- 400 needed a year, for the arms of a cargo quadcopter flown in rain.
- Job: carries a motor pod and hides its leads, which end in a 16 x 8.4 mm plug.
- Datum: the floor of the inner socket, x outward.
- Inner socket: bore 30.1 mm, mouth at x = 60. M3 screws enter from both sides at x = 22, and a 3 mm dowel from above at x = 4.
- Outer collar: bore 30.1 mm from x = 326 to its floor at 372. M3 screws enter from both sides at x = 338 and 347, and a 3 mm dowel from above at 367.5.
- The collar's screws, not its floor, set the pod's position.
- Pod: 0.85 kg at x = 410. It pulls up with 114 N, and pushes down with about 660 N in a hard landing.
- The rotor turns at 49 to 64 Hz in hover; the arm must not resonate there.
- The arm rises outward at 4°, and the pod with it. About the arm's axis, the pod may twist against the frame by 0.2° at most.

The bores set the outside at 30 mm, so the wall is the real choice. From the socket's mouth to the pod is 350 mm, and 660 N there gives 231 N m. With a 1 mm wall that is 361 MPa, which calls for 7075 with its 503 MPa yield.

The same wall puts the arm near 38 Hz with the pod on it. A 2 mm wall would raise that to about 51 Hz, inside the hover range.

The tube is sawn to 371.5 mm, which leaves 0.5 mm at the collar's floor so that the screws place the pod. Cross holes of 3.4 mm take the screws from both sides.

A 3.04 mm slot in the top of each end fits its dowel. The 0.04 mm of play at both ends adds up to about ±0.15° of twist. A flared mouth helps each slot onto its dowel. The 28 mm bore passes the plug.

CAD program (CadQuery, mm):

```python
"""Arm tube."""

import cadquery as cq

CLEAR = {3: 3.4, 4: 4.5, 5: 5.5}  # clearance holes
LEAD_IN = 0.5
ARM_L = 470
TUBE_D = 30
TUBE_WALL = 1
SLEEVE_L = 120
SLEEVE_SOCKET = 60
ROOT_SCREW_X = 82
KEY_SLOT = 3.04
KEY_AT = 4
COLLAR_FLOOR = 38
LOCK_XS = (-72, -63)
TUBE_START = SLEEVE_L - SLEEVE_SOCKET
TUBE_L = ARM_L - COLLAR_FLOOR - TUBE_START - 0.5  # the lock screws place the pod, so the sawn end stays clear
TUBE_HOLES = [ROOT_SCREW_X - TUBE_START] + [ARM_L + x - TUBE_START for x in LOCK_XS]
TUBE_ENDS = [(0, 0), (TUBE_L, 0)]
KEY_SLOT_L = KEY_AT + 1  # to the centre of its round end

tube = (
    cq.Workplane("YZ")
    .circle(TUBE_D / 2)
    .circle(TUBE_D / 2 - TUBE_WALL)
    .extrude(TUBE_L)
)

screw_holes = (
    cq.Workplane("XZ")
    .pushPoints([(x, 0) for x in TUBE_HOLES])
    .circle(CLEAR[3] / 2)
    .extrude(TUBE_D, both=True)
)

# the dowels' slots, with a lead-in
slots = (
    cq.Workplane("XY")
    .pushPoints(TUBE_ENDS)
    .slot2D(2 * KEY_SLOT_L + KEY_SLOT, KEY_SLOT)
    .extrude(TUBE_D)
)
lead_ins = (
    cq.Workplane("XY")
    .pushPoints(TUBE_ENDS)
    .polygon(4, KEY_SLOT + 2 * LEAD_IN)
    .extrude(TUBE_D)
)

result = tube.cut(screw_holes).cut(slots).cut(lead_ins)
```
